The first joint of a harvester's robot arm turns on an upright axis; this case joins base, motor, gears and reducer. Datum: that axis, and the motor's mounting face at z = 0.
- Base below: face at z = 3, 380 across, 342 bore, eight M10 threads on a 360 circle from 22.5°, one 8 mm pin at 180°.
- Motor from below at (0, 90): 110 pilot, four M8 on a 145 circle from 45°. Its 48 mm pinion and screw reach z = 47.
- Reducer on top, seat at z = 69: 250 flange, 160 spigot, eight M10 on a 230 circle from 22.5°, 8 mm pin at 180°. Its 140 mm gear hangs down to z = 16.
- Cable tube, 44 mm, on the axis.
- M20 stop stud at (-137, 61), taking 16 kN sideways.
- Torque 2,400 N·m at peak.
- Gears run in grease, renewed from outside; rain and dust stay out.
- 12 a year.

Nearly every seat is round and shares one axis, so the case is turned from aluminium bar; the motor's seat and the pinion's pocket are then milled off-centre.

A 256 mm drum carries the reducer's 250 flange. Its 160 bore leaves a 48 mm wall, thick enough for M10 threads 22 deep and for the 54 mm pinion pocket, which still leaves 11 mm outside it. The floor is 14 mm, so the gear turns 2 mm above it.

The flange runs from z = 3 to 18, and a spigot 3 mm high centres it in the base. Two of the motor's screws find 18 mm of thread in the flange, the other two 14 mm in the floor. At the reducer's eight screws the peak torque is 2,400 / (0.115 × 8) = 2.6 kN each, shared with the pin.

O-ring steps round the motor's pilot and the reducer's spigot keep grease in and water out. The motor's four threads lie outside its ring and run right through, two into the grease and two to the open top of the flange, so their screws go in with thread lock, which also seals them. Dry, the face on the base and the stop stud's 22 mm hole would both let rain into the base, so that face and the seat under the stud's shoulder get a thin coat of anaerobic flange sealant at assembly, which still lets metal meet metal. On the base the coat runs all round inside the M10 screws, where the face is still 3.5 mm wide, and so also stops water that comes down beside a screw or the pin. A joint that is opened is cleaned and coated afresh. Two M6 ports on opposite sides, at z = 32, let new grease push out the old.

CAD program (FreeCAD, mm):

```python
"""Gear case."""

import math
import FreeCAD as App
import Part
from FreeCAD import Vector

PITCH = {3: 0.5, 4: 0.7, 5: 0.8, 6: 1, 8: 1.25, 10: 1.5, 12: 1.75, 16: 2, 20: 2.5, 24: 3}
TAP_DRILL = {3: 2.5, 4: 3.3, 5: 4.2, 6: 5, 8: 6.8, 10: 8.5, 12: 10.2, 16: 14, 20: 17.5, 24: 21}
CLEAR = {3: 3.4, 4: 4.5, 5: 5.5, 6: 6.6, 8: 9, 10: 11, 12: 13.5, 16: 17.5, 20: 22}
WIDE_PLAY = 0.12
LEAD_IN = 0.6
CLOCK_PIN, CLOCK_DEEP = 8, 14  # a spring pin in each bolt circle of the main joints keeps the zero and helps the screws with the torque
ZERO_MARK = (3.5, 2)  # two spots face each other across a joint at its zero
BIG_MOTOR = {"pcd": 145, "m": 8, "pilot": 110, "pilot_high": 5}
J1_REDUCER = {"pcd": 230, "count": 8, "m": 10, "spigot": 160}
J1_CORD = 2
RING_GROOVE = {2: (2.7, 1.6), 1.5: (2, 1.2)}  # wide and deep, by the cord: squeezed 20%, filled to 73%
BASE_D = 380
BASE_PCD = 360
BASE_SCREWS = 8
CASE_HIGH, CASE_FLANGE, CASE_DRUM, CASE_FLOOR, GREASE_Z, CASE_SPIGOT = 69, 18, 256, 14, 32, (342, 3)
J1_MODULE = 2
J1_PINION = 22
J1_GEAR = 68
PINION_ROOM = 54
J1_CENTRES = J1_MODULE * (J1_PINION + J1_GEAR) / 2
J1_TUBE = (44, 3)
STOP_RADIUS = 150
STOP_ANGLE = 66
PINION_DEEP = 48


def sin(degrees):
    return math.sin(math.radians(degrees))


def cos(degrees):
    return math.cos(math.radians(degrees))


def ring(pcd, count, start=0, centre=(0, 0)):
    """Points on a bolt circle."""
    return [(centre[0] + pcd / 2 * cos(start + k * 360 / count), centre[1] + pcd / 2 * sin(start + k * 360 / count)) for k in range(count)]


def bore(d, a, b, points):
    """Cylinders along Z, from a to b."""
    return [Part.makeCylinder(d / 2, abs(b - a), Vector(x, y, min(a, b))) for x, y in points]


def tapped(m, face, depth, points):
    """Blind threads from a face, with the tap drill's lead under them; depth is signed along the axis."""
    lead = math.copysign(3 * PITCH[m], depth)
    return bore(m, face, face + depth, points) + bore(TAP_DRILL[m], face, face + depth + lead, points)


def turned(profile):
    """Revolves a profile of (diameter, place along the axis, chamfer) about Z."""
    corners = [Vector(p[0] / 2, 0, p[1]) for p in profile]
    points = []
    for i, p in enumerate(profile):
        corner = corners[i]
        if len(p) > 2:
            for other in (corners[i - 1], corners[(i + 1) % len(corners)]):
                way = other - corner
                points.append(corner + way * (p[2] / way.Length))
        else:
            points.append(corner)
    face = Part.Face(Part.makePolygon(points + [points[0]]))
    return face.revolve(Vector(0, 0, 0), Vector(0, 0, 1), 360)


def clock(pcd, centre=(0, 0)):
    """The pin's place on a bolt circle, between two screws."""
    return ring(pcd, 1, 180, centre)


def ring_groove(d, cord, face, way, centre=(0, 0)):
    """A step in the mouth of a pilot's bore, for an O-ring round the spigot."""
    wide, deep = RING_GROOVE[cord]
    return bore(d + 2 * wide, face, face + way * deep, [centre])


def stop_post_at():
    return -STOP_RADIUS * sin(STOP_ANGLE), STOP_RADIUS * cos(STOP_ANGLE)


r, motor, pinion = J1_REDUCER, BIG_MOTOR, (0, J1_CENTRES)
screws, spigot, step = ring(motor["pcd"], 4, 45, pinion), CASE_SPIGOT[0] - WIDE_PLAY, CASE_SPIGOT[1]

case = turned([(J1_TUBE[0], 0, LEAD_IN), (spigot, 0, LEAD_IN), (spigot, step), (BASE_D, step, 1), (BASE_D, CASE_FLANGE, 2), (CASE_DRUM, CASE_FLANGE), (CASE_DRUM, CASE_HIGH, 1), (r["spigot"], CASE_HIGH),
               (r["spigot"], CASE_FLOOR), (J1_TUBE[0], CASE_FLOOR)])

holes = ring_groove(r["spigot"], J1_CORD, CASE_HIGH, -1)
holes += bore(motor["pilot"], 0, motor["pilot_high"] + 1, [pinion])
holes += ring_groove(motor["pilot"], J1_CORD, 0, 1, pinion)
holes += bore(PINION_ROOM, 0, PINION_DEEP, [pinion])
holes += bore(motor["m"], 0, CASE_FLANGE, screws)
holes += bore(CLEAR[10], 0, CASE_FLANGE, ring(BASE_PCD, BASE_SCREWS, 22.5))
holes += bore(CLEAR[20], 0, CASE_FLANGE, [stop_post_at()])  # flange sealant under the stud's shoulder, and on the face at z = step, keeps rain out
for side in (1, -1):
    holes.append(Part.makeCylinder(6 / 2, 9 + 1, Vector(side * (CASE_DRUM / 2 - 9), 0, GREASE_Z), Vector(side, 0, 0)))
holes.append(Part.makeCylinder(TAP_DRILL[6] / 2, CASE_DRUM, Vector(-CASE_DRUM / 2, 0, GREASE_Z), Vector(1, 0, 0)))
holes += tapped(r["m"], CASE_HIGH, -22, ring(r["pcd"], r["count"], 22.5))
holes += bore(CLOCK_PIN, 0, CASE_FLANGE, clock(BASE_PCD))
holes += bore(CLOCK_PIN, CASE_HIGH - CLOCK_DEEP, CASE_HIGH, clock(r["pcd"]))
mark_d, mark_deep = ZERO_MARK
holes.append(Part.makeCylinder(mark_d / 2, mark_deep + 3, Vector(0, CASE_DRUM / 2 - mark_deep, CASE_HIGH - 6), Vector(0, 1, 0)))

for hole in holes:
    case = case.cut(hole)

result = case.removeSplitter()
Part.show(result)
```
